A fitter's hand, often gloved and wet, turns a valve's gearbox by this part, normally with up to 80 N at the rim and at worst 300 N. It fits a 14.95 mm horizontal shaft that ends 108 mm from the valve's vertical axis and has a 5 mm cross hole 18 mm from its end; the gearbox reaches out to 52 mm. Insulated pipe flanges fill a cylinder of 120 mm radius round the pipe, whose centre lies 195 mm below the shaft: the rim must clear it with room for the fingers, and nothing may reach further than 160 mm from the valve's axis. Outdoor use, 3,000 a year.

Grey iron, sand cast and painted, is cheap, stiff and heavy enough to turn evenly. The insulation leaves 75 mm below the shaft, so the rim is 139 mm across, 69.5 mm in radius. It is a round 15 mm section that fills the hand.

The wheel is dished: the rim's centre lies 52 mm out from the hub's inner face. That face sits at 81 mm, so the rim runs from 125.5 to 140.5 mm, past the side of the insulation and inside the limit.

Three curved spokes join hub and rim. Their oval section is 18 mm wide in the direction of the pull and 8 mm thick the other way. Generous fillets at both ends keep the iron sound and the stress low.

The hub, 33 mm across and 29 mm long, is bored 15 mm and cross drilled 5 mm, 9 mm from its inner face, for a spring pin. It has draft, so that it leaves the sand.

The model, in FreeCAD:

```python
"""Handwheel. Its origin is the middle of the hub's inner face, 81 mm from the valve's axis; z runs out along the shaft."""

import math

import FreeCAD as App
import Part
from FreeCAD import Vector

SHAFT_BUSH = (15, 21, 10)  # bore, outside and length of the gearbox bush that the shaft runs in
SHAFT_D, WHEEL_PIN_D = SHAFT_BUSH[0], 5
WHEEL_PIN_Z = 9
HUB_D = 33
HUB_L = 29
HUB_EDGE = 2
RIM_D, RIM_T, RIM_Z = 139, 15, 52
SPOKES, SPOKE_START, SPOKE_W, SPOKE_T, SPOKE_ROOT, SPOKE_BEND = 3, 30, 18, 8, 12, 40


def at_hub(edge):
    """Whether an edge is part of the seam between a spoke and the hub."""
    return not isinstance(edge.Curve, (Part.Line, Part.Circle)) and edge.CenterOfMass.z < HUB_L + 1


def at_rim(edge):
    """Whether an edge is part of the seam between a spoke and the rim."""
    inner = RIM_D / 2 - RIM_T
    ends = [v.Point for v in edge.Vertexes]
    return not isinstance(edge.Curve, Part.Circle) and all(
        math.hypot(p.x, p.y) > inner - 0.1 for p in ends
    )


def hub_solid():
    bottom_r, top_r = HUB_D / 2 - 0.3, HUB_D / 2 + 0.3
    corner = 5
    lean = math.atan2(top_r - bottom_r, HUB_L)
    middle = (math.pi / 2 - lean) / 2
    setback = corner / math.tan(middle)
    side = Vector(top_r - setback * math.sin(lean), 0, HUB_L - setback * math.cos(lean))
    top = Vector(top_r - setback, 0, HUB_L)
    centre = top - Vector(0, 0, corner)
    mid = centre + Vector(corner * math.cos(middle), 0, corner * math.sin(middle))
    outline = Part.makePolygon(
        [top, Vector(0, 0, HUB_L), Vector(0, 0, 0), Vector(bottom_r, 0, 0), side]
    )
    profile = Part.Wire([Part.Arc(side, mid, top).toShape()] + outline.Edges)
    return Part.Face(profile).revolve(Vector(0, 0, 0), Vector(0, 0, 1), 360)


def handwheel_casting():
    ring = (RIM_D - RIM_T) / 2
    bend = SPOKE_BEND * math.sqrt(0.5)
    root = Vector(SPOKE_ROOT, 0, RIM_Z - SPOKE_BEND)
    bend_end = Vector(SPOKE_ROOT + SPOKE_BEND, 0, RIM_Z)
    path = Part.Wire(
        [
            Part.Arc(root, root + Vector(SPOKE_BEND - bend, 0, bend), bend_end).toShape(),
            Part.LineSegment(bend_end, Vector(ring, 0, RIM_Z)).toShape(),
        ]
    )
    section = Part.Ellipse(
        root + Vector(0, SPOKE_W / 2, 0), root - Vector(SPOKE_T / 2, 0, 0), root
    )
    spoke = path.makePipeShell([Part.Wire(section.toShape())], True, False)
    wheel = hub_solid()
    for i in range(SPOKES):
        wheel = wheel.fuse(
            spoke.rotated(Vector(0, 0, 0), Vector(0, 0, 1), SPOKE_START + i * 360 / SPOKES)
        )
    wheel = wheel.makeFillet(6, [e for e in wheel.Edges if at_hub(e)])
    rim = Part.makeTorus(ring, RIM_T / 2, Vector(0, 0, RIM_Z))
    wheel = wheel.fuse(rim)
    return wheel.makeFillet(3, [e for e in wheel.Edges if at_rim(e)])


shaft = Part.makeCylinder(SHAFT_D / 2, RIM_Z)
pin = Part.makeCylinder(
    WHEEL_PIN_D / 2, 2 * HUB_D, Vector(0, -HUB_D, WHEEL_PIN_Z), Vector(0, 1, 0)
)

casting = handwheel_casting()
inner_edges = [e for e in casting.Edges if e.CenterOfMass.z < 0.01]
result = casting.makeFillet(HUB_EDGE, inner_edges).cut(shaft).cut(pin)
Part.show(result)
```
